Two links between the crossed bars of a folding rollator make a toggle that keeps it open. This one carries the spring that snaps the toggle shut.

From the axis of its pin on the bar:
- the knee, where it meets the other link, is 93.2 mm away;
- both pins are 6 mm shoulder screws;
- the spring's post, with an M4 thread, stands 16 mm away, at 104 degrees to the line towards the knee, and must not work loose;
- with the toggle locked, another screw's head, 13 mm across, lies in the link's plane, 40 mm from the axis and 16 mm from the line towards the knee, on the post's side;
- between screw head and washer there is 4.4 mm for the link.

A sideways push on the walker puts 390 N of compression along the link. The spring gives about 10 N at the knee. It is used outdoors, and 3,000 are needed a year.

Everything lies in one plane within 4.4 mm, so the link is a flat 4 mm plate of S355, laser cut and zinc plated.

Strength does not set its size. Across a pin hole, (18 - 6.2) x 4 = 47 mm² carry 390 N at about 8 N/mm². The thickness serves the spring's post: 4 mm of steel gives an M4 thread more than five turns, so the post screws straight in with thread lock and needs no nut.

The main body is a round-ended bar, 18 mm wide, with 6.2 mm holes for the pins. It clears the screw head beside it by 16 - 9 - 6.5 = 0.5 mm, so it must not be made wider. A tail 12 mm wide leaves it at 104 degrees and ends round the post, with 4 mm of metal on each side of the thread. The laser cuts outline and pin holes in one pass; the post's hole is drilled and tapped afterwards.

The part in build123d (millimetres):

```python
"""Latch spring link. The right half of the toggle. The spring on its tail passes dead centre half-way, so it both locks the toggle and helps to keep the frame folded."""

import math
from build123d import *

sides = (-1, 1)
frame_y = 210
lean, collar_x, collar_z = 13.5, 149, 560
upright_deep = 34
seat_x, seat_z, seat_slope, splay = 42, 521.5, 5, 12
seat_front, seat_deep, seat_t = 325, 210, 1.5
rail_d = 22
pivot_y, pivot_w = 180, -233
bar_size = 20
bar_gap = 2
link_t = 3
washer_t = 1.6
link_pin_at = 65
link_sleeve_d = 14
latch_pin_at, latch_t, latch_wide = 105, 4, 18
latch_tail = 16
latch_tail_angle = 104


def sin(angle):
    return math.sin(math.radians(angle))


def cos(angle):
    return math.cos(math.radians(angle))


def tan(angle):
    return math.tan(math.radians(angle))


def polar(r, angle, about=(0, 0)):
    return about[0] + r * cos(angle), about[1] + r * sin(angle)


def heading(a, b):
    return math.degrees(math.atan2(b[1] - a[1], b[0] - a[0]))


def at(place, x=0, y=0, z=0):
    return [round(v, 4) for v in (place * Pos(x, y, z)).position]


def post(side):
    """At the collar's lower edge: Z up the upright."""
    return Pos(collar_x, side * frame_y, collar_z) * Rot(0, lean, 0)


def rail(side):
    """At the seat's front corner: X along the rail."""
    return seat * Pos(0, side * rail_y) * Rot(0, 0, side * splay)


def rail_crossing(u):
    """Where the right rail passes u, as (y, w)."""
    a, b = (at(post(0).inverse() * rail(1), x) for x in (0, seat_deep))
    share = (u - a[0]) / (b[0] - a[0])
    return a[1] + share * (b[1] - a[1]), a[2] + share * (b[2] - a[2])


seat = Pos(seat_x, 0, seat_z) * Rot(0, seat_slope, 0)
rail_y = (seat_front - rail_d) / 2 - seat_t
lug_u = upright_deep / 2
guide_u = lug_u - washer_t - link_t
bar_u = {1: guide_u - washer_t - bar_size / 2}
bar_u[-1] = bar_u[1] - bar_size - bar_gap
brace_u = (bar_u[1] + bar_u[-1]) / 2
brace_angle = heading((-pivot_y, pivot_w), rail_crossing(brace_u))
centre = (0, pivot_w + pivot_y * tan(brace_angle))
latch_pin = {s: polar(latch_pin_at, 90 - s * (90 - brace_angle), centre) for s in sides}
latch_past_centre = brace_angle - math.degrees(math.asin((latch_wide + link_sleeve_d) / 2 / (latch_pin_at - link_pin_at)))
latch_long = latch_pin[1][0] / cos(latch_past_centre)


def corner(before, point, after):
    """Start, middle and end of a corner (x, y, radius) of a polyline."""
    p, r = Vector(*point[:2]), point[2] if len(point) > 2 else 0
    if not r:
        return p, p, p
    a, b = (Vector(*before[:2]) - p).normalized(), (Vector(*after[:2]) - p).normalized()
    half = a.get_angle(b) / 2
    return p + a * (r / tan(half)), p + (a + b).normalized() * (r / sin(half) - r), p + b * (r / tan(half))


def outline(*points):
    """A face through corners (x, y) or (x, y, radius)."""
    if sum(a[0] * b[1] - b[0] * a[1] for a, b in zip(points, points[1:] + points[:1])) < 0:
        points = points[::-1]
    corners = [corner(points[i - 1], p, points[(i + 1) % len(points)]) for i, p in enumerate(points)]
    edges = []
    for (start, middle, end), following in zip(corners, corners[1:] + corners[:1]):
        if (end - start).length > 1e-6:
            edges.append(Edge.make_three_point_arc(start, middle, end))
        if (following[0] - end).length > 1e-6:
            edges.append(Edge.make_line(end, following[0]))
    return Face(Wire(edges))


def spin(*profile, mode=Mode.ADD, on=Plane.XY):
    """Revolves corners (r, z) or (r, z, radius) about Z."""
    return revolve(on * (Plane.XZ * outline(*profile)), Axis(on.origin, on.z_dir), mode=mode)


def peg(point, d0, d1, z0, z1, mode=Mode.ADD, on=Plane.XY):
    """A round boss or hole, d0 across at z0 and d1 at z1."""
    return spin((0, z0), (d0 / 2, z0), (d1 / 2, z1), (0, z1), mode=mode, on=Plane(on.location * Pos(*point)))


def hole(point, d, z0, z1, on=Plane.XY):
    return peg(point, d, d, z0, z1, Mode.SUBTRACT, on)


def make_latch_link():
    """The left half of the toggle, from its pin to the knee; the right half has the same main body. Locked, the left one rests on a sleeve on its own bar, just past centre."""
    with BuildPart() as part:
        with BuildSketch():
            with Locations((latch_long / 2, 0)):
                SlotCenterToCenter(latch_long, latch_wide)
            with Locations((0, 0), (latch_long, 0)):
                Circle(3.1, mode=Mode.SUBTRACT)
        extrude(amount=latch_t)
    return part.part


latch_tail_end = polar(latch_tail, latch_tail_angle)


def latch_spring_blank():
    with BuildPart() as part:
        with BuildSketch():
            with Locations(polar(latch_tail / 2, latch_tail_angle)):
                SlotCenterToCenter(latch_tail, 12, latch_tail_angle)
        extrude(amount=latch_t)
        add(make_latch_link())
        hole((0, 0), 6.2, 0, latch_t)
    return part.part


with BuildPart() as part:
    add(latch_spring_blank())
    hole(latch_tail_end, 4, 0, latch_t)

result = part.part
```
